A wafer robot moves up and down under a machine table. This piece hangs from the table and carries the lift. Datum: middle of its front face's upper edge, where it meets the table; x across, z up, in mm.

- Table: four M8 screws from above, at x ±30 and ±80, 10 behind the front face.
- Two size 15 guide rails, 340 long, on the front at x ±70. M4 screws every 60, from z −22 to −322.
- Screw drive on the front: four M6 at x ±41, z −355 and −410.
- Two limit switches on the side at x −100: M4 at z −10 and −312, 6.8 behind the front.
- Load: 12 kg on an axis 100 in front. With the arm stretched out the tipping moment is 25 N m, up to 250 below the table.
- Room: 220 wide, 500 down.
- Ten a year.

The rails want one flat face, and everything else can be screwed to it or into its edges. So the mast is a plain plate, 200 × 440 × 20. Cast aluminium tooling plate comes milled flat to thickness; only outline and holes remain to be cut on a vacuum table.

Two things call for 20 thickness. The M8 threads in the upper edge, 24 deep, keep 6 of metal on either side. And the plate must not tilt the arm: 25 N m over 250 of length turn it by 25,000 × 250 / (70,000 × 133,000) = 0.7 mrad. Stress is only 2 MPa.

The width of 200 puts the switches' side at x −100. The length of 440 reaches 30 below the drive's lowest screws.

Rail holes are blind, 12 deep, and the drive's M6 threads go right through. The threads in the edges are drilled and tapped in a jig.

The model, in FreeCAD:

```python
"""Robot mast. Hangs under the table; the origin is the middle of its face's upper edge."""

import FreeCAD as App
import Part
from FreeCAD import Vector

TABLE_TOP = 800
TABLE_T = 20
SUPPORT_HOLES = [(x, z) for x in (-41, 41) for z in (-15, -70)]
SWITCH_REACH = 34
SWITCH_GAP = 0.8
GUIDE_H = 28
GUIDE_PITCH = 60
TRUNK_Z = 710
ROBOT_LIFT = (-115, 65)
MAST = (200, 20, 440)
MAST_SCREW_X = (-80, -30, 30, 80)
MAST_RAIL_X, MAST_RAIL_L, MAST_RAIL_Z = 70, 340, 608
CARRIAGE_H = 130
LIFT_SCREW_Z = 440
LIFT_SWITCH_Z = (TRUNK_Z - CARRIAGE_H + ROBOT_LIFT[0] + 3, TRUNK_Z + ROBOT_LIFT[1] - 5)
X, Y, Z = Vector(1, 0, 0), Vector(0, 1, 0), Vector(0, 0, 1)


def holes(axis, depth, d, places):
    return [Part.makeCylinder(d / 2, depth, place, axis) for place in places]


def guide_screws(length, middle=0):
    count = int(length // GUIDE_PITCH) + 1
    return [middle + GUIDE_PITCH * (k - (count - 1) / 2) for k in range(count)]


w, t, h = MAST
top = TABLE_TOP - TABLE_T
mast = Part.makeBox(w, t, h, Vector(-w / 2, 0, -h))
cuts = holes(Z, 24, 8, [Vector(x, t / 2, -24) for x in MAST_SCREW_X])
cuts += holes(Y, 12, 4, [Vector(x, 0, z) for x in (-MAST_RAIL_X, MAST_RAIL_X) for z in guide_screws(MAST_RAIL_L, MAST_RAIL_Z - top)])
cuts += holes(Y, t, 6, [Vector(x, 0, LIFT_SCREW_Z + z - top) for x, z in SUPPORT_HOLES])
cuts += holes(X, 11, 4, [Vector(-w / 2, SWITCH_GAP + SWITCH_REACH - GUIDE_H, z - top) for z in LIFT_SWITCH_Z])

result = mast.cut(cuts)
Part.show(result)
```
